The camera of a small FPV quadcopter sits in the nose, between two plates 21 mm apart. This part holds and shields it. Datum: body centre, y toward the tail, z = 0 on the lower plate.
- Camera: 20 mm wide, two M2 threads in each side, 6 mm apart. The upper pair, at y -62.2, z 14.3, is the pivot. Tilt by hand from 0 to 25° up, held by friction. The hood reaches 10 mm ahead of the pivot and 12.8 mm below it.
- Posts of 3.5 mm stand at (±14, -50). Two M2 screws come up 4.5 mm through the plate at (±12.8, -73).
- A 1.6 mm circuit board, 14 mm wide at its tip, ends at y -49.2, its underside at z 6.9. Plugging in the battery presses that end down with 26 N. The part is slid onto it from the front.
- The nose takes 50 N rearward.
- Keep within x ±18. 150 a year.

Two curved cheeks, a bumper and a pair of forks in one piece suit powder printing in PA12; at 150 a year a mould wouldn't pay.

The cheeks stand 20.3 mm apart, and the camera screws draw them in. The lower screws run in arcs of 6 mm radius, which give the 25°. The screw heads lie sunk, on webs 1.2 mm thick.

A rail 3.8 mm high runs round the foot. Its front bar, at y -79.4, stays 2.7 mm ahead of the hood even at full tilt. With 50 N at the middle of its 20.3 mm span it sees under 30 MPa.

Behind, each cheek carries a fork with a 2.6 mm slot, so the board slides in with 0.5 mm above and below. The prongs are 3 mm thick and see about 10 MPa from the plug.

Bores of 3.8 mm slip over the posts, two heat-set inserts take the front screws, and the top ends 0.3 mm short of the upper plate.

CAD program (build123d, mm):

```python
"""Nose cradle. Stands on the lower plate, z = 0 there."""

from build123d import *

DECK_TOP, DECK_T = 68.5, 3  # the upper plate; the levels of plates, pivot and boards count from the ground, 44.5 under the part's z = 0
BODY_H = 21  # between the plates
DECK_LOW = DECK_TOP - DECK_T
BELLY_TOP = DECK_LOW - BODY_H
M2_CLEAR = 2.2
M2_HEAD = 3.8
INSERT_HOLE, INSERT_L = 3, 3  # M2 heat-set insert: its 3.5 knurl melts 0.25 a side into the hole; drawn at the hole's size
POST_D = 3.5
PRINT_PLAY = 0.3
POST_BORE = POST_D + PRINT_PLAY  # in the printed pieces
CORNERS = {"front left": (1, -1), "front right": (-1, -1), "rear right": (-1, 1), "rear left": (1, 1)}
POST_X, POST_Y = 14, 50
NOSE_Y, CHIN_END = -79.4, -46.5
NOSE = [(7, NOSE_Y, 6), (10, -77.8, 3), (16.2, -77.8, 4.5)]
BELLY_SIDE = [(16.2, -55, 6), (17.3, -POST_Y, 5), (16.2, -45, 6), (16.2, -32, 8), (17.2, -27.5, 8), (16.2, -23, 8), (16.2, 44, 6),
              (17.6, POST_Y + 3.5, 3.2)]
NOSE_SCREW = (12.8, -73)
CAMERA_W = 20
CAMERA_PIVOT, CAMERA_SCREWS = (-62.2, 58.8), 6
CAMERA_TILTS = (0, 25)
CHEEK_IN, CHEEK_WEB = (CAMERA_W + PRINT_PLAY) / 2, 1.2  # the screws draw the cheeks in
CHEEK = [(-75.5, 6.5, 11.9, 13.7, 13.9, 13.6), (-74.7, 9.2, 10.7, 14.8, 15.2, 14.5), (-73, 11.8, 9.7, 15.3, 16, 15.1), (-70.6, 14.2, 9.6, 15.4, 15.6, 14.3),
         (-67.6, 16.6, 9.6, 15.4, 14.1, 13.4), (-63.8, 18.4, 9.6, 15.4, 13.3, 13.2), (-59.5, 19.7, 9.6, 15.4, 13.3, 13.2), (-55.5, 21.2, 9.6, 15.5, 14.2, 14),
         (-52.3, 23, 9.6, 16.3, 16.2, 16), (-49.7, 23.5, 9.6, 16.7, 16.9, 16.7), (-47, 23.5, 9.6, 15.2, 15.4, 15.2)]
CHEEK_NOSE = ((-75.6, 3.8), (-72, 13))  # foot and top of the flat on a cheek's front
CHEEK_FLAT = [(13.2, -67, -55.6, 5.6), (17, -69.5, -51.6, 2.2)]  # floor and rim of the bevelled hollow in a cheek: x, front, rear, bottom
CHEEK_SCOOP = [(12.3, 2.7), (15.5, 6)]  # floor and rim of the scoop round the camera screws: x, radius
CRADLE_RAIL_H, CRADLE_RAIL_EDGE, CRADLE_WINDOW_Y, CRADLE_BOSS_R = 3.8, 1.9, -75.4, 3
FORK_IN, FORK_Y, FORK_L, FORK_PRONG, FORK_PLAY = 5.8, -48.9, 3.4, 3, 0.5  # stops for the board under the battery plug
RAIL_T = 3.4
BOARD_T = 1.6
GROMMET_LIP = 2.5
GROMMET_L = BOARD_T + 2 * GROMMET_LIP
FC_Z = DECK_LOW - RAIL_T - GROMMET_LIP - BOARD_T  # a second board, above the one in the forks; both hang from the upper plate
ESC_Z = FC_Z - GROMMET_L
UP = (Align.CENTER, Align.CENTER, Align.MIN)


def both_sides(half):
    """A whole outline from its +x half."""
    return half + [(-x, y, r) for x, y, r in reversed(half) if x]


def rounded(corners):
    """A face from corners (x, y, radius)."""
    with BuildSketch() as face:
        Polygon(*[c[:2] for c in corners], align=None)
        for x, y, radius in corners:
            if radius:
                fillet(face.vertices().sort_by_distance((x, y, 0))[0], radius)
    return face.sketch if face.face().normal_at().Z > 0 else Sketch([-face.face()])


BODY_POSTS = [(sx * POST_X, sy * POST_Y) for sx, sy in CORNERS.values()]
NOSE_SCREWS = [(sx * NOSE_SCREW[0], NOSE_SCREW[1]) for sx in (1, -1)]


def nose_outline():
    return rounded(both_sides(NOSE + [BELLY_SIDE[0], (17.3, -POST_Y + 0.5, 3), (15.6, CHIN_END, 2)]))


def tilt_slot(width):
    """The arc about the camera's pivot in which its lower screw runs."""
    with BuildSketch() as slot:
        with BuildLine(mode=Mode.PRIVATE) as arc:
            CenterArc((0, 0), CAMERA_SCREWS, -90 - CAMERA_TILTS[1], CAMERA_TILTS[1] - CAMERA_TILTS[0])
        SlotArc(arc.edge(), width)
    return slot.sketch


pivot = (CAMERA_PIVOT[0], CAMERA_PIVOT[1] - BELLY_TOP)
with BuildPart() as cheek:
    for y, high, inner, foot, waist, shoulder in CHEEK:
        crest = (inner + shoulder) / 2
        points = [(crest, 0.8), (inner, 1.8), (inner, 0.45 * high), (inner, 0.8 * high), (crest, high), (shoulder, 0.82 * high),
                  (waist, 0.62 * high), (waist, 0.4 * high), (foot, 1.8)]
        with BuildSketch(Plane.XZ.offset(-y)):
            add(Face(Wire([Edge.make_spline(points, periodic=True, parameters=list(range(len(points) + 1)))])))
    loft()
    with BuildSketch(Plane.YZ):
        foot, top = (Vector(*corner) for corner in CHEEK_NOSE)
        Polygon(foot, 2 * top - foot, (NOSE_Y, BODY_H), (NOSE_Y, foot.Y), align=None)
    extrude(amount=POST_X + 4, mode=Mode.SUBTRACT)
    for x, front, rear, bottom in CHEEK_FLAT:
        with BuildSketch(Plane.YZ.offset(x)):
            add(rounded([(front, bottom, 1), (rear, bottom, 1), (rear, BODY_H + 4, 1), (front, BODY_H + 4, 1)]))
    loft(mode=Mode.SUBTRACT)
    for x, radius in CHEEK_SCOOP:
        with BuildSketch(Plane.YZ.offset(x)):
            with Locations(Pos(*pivot) * Rot(0, 0, -90 - sum(CAMERA_TILTS) / 2) * Pos(CAMERA_SCREWS / 2, 0)):
                SlotCenterToCenter(CAMERA_SCREWS, 2 * radius)
    loft(mode=Mode.SUBTRACT)
with BuildPart() as cradle:
    extrude(nose_outline(), amount=CRADLE_RAIL_H)
    fillet(cradle.edges().group_by(Axis.Z)[-1], CRADLE_RAIL_EDGE)
    add(cheek.part)
    mirror(cheek.part, Plane.YZ)
    with Locations(*BODY_POSTS[:2]):
        Cylinder(CRADLE_BOSS_R - 0.3, BODY_H, align=UP)
    split(bisect_by=Plane.XY.offset(BODY_H - PRINT_PLAY), keep=Keep.BOTTOM)
    split(bisect_by=Plane.XY)
    with Locations((0, CRADLE_WINDOW_Y)):
        Box(2 * CHEEK_IN, -CRADLE_WINDOW_Y, BODY_H, align=(Align.CENTER, Align.MIN, Align.MIN), mode=Mode.SUBTRACT)
    reach, slot = CHEEK_IN - FORK_IN, BOARD_T + 2 * FORK_PLAY
    with Locations((0, FORK_Y, ESC_Z + BOARD_T / 2 - BELLY_TOP)):
        with GridLocations(2 * FORK_IN + reach + 1, 0, 2, 1):
            Box(reach + 1, FORK_L, slot + 2 * FORK_PRONG)
        Box(2 * CHEEK_IN, FORK_L, slot, mode=Mode.SUBTRACT)
    with BuildSketch(Plane.YZ):
        with Locations(pivot):
            Circle(M2_CLEAR / 2)
            add(tilt_slot(M2_CLEAR))
    extrude(amount=POST_X + 2, both=True, mode=Mode.SUBTRACT)
    for way in (1, -1):
        with BuildSketch(Plane.YZ.offset(way * (CHEEK_IN + CHEEK_WEB))):  # the heads lie sunk
            with Locations(pivot):
                Circle(M2_HEAD / 2 + 0.4)
                add(tilt_slot(M2_HEAD + 0.8))
        extrude(amount=way * POST_X, mode=Mode.SUBTRACT)
    with Locations(*BODY_POSTS[:2]):
        Hole(POST_BORE / 2)
    with Locations(*NOSE_SCREWS):
        Cylinder(INSERT_HOLE / 2, INSERT_L + 2.5, align=UP, mode=Mode.SUBTRACT)

result = cradle.part
```
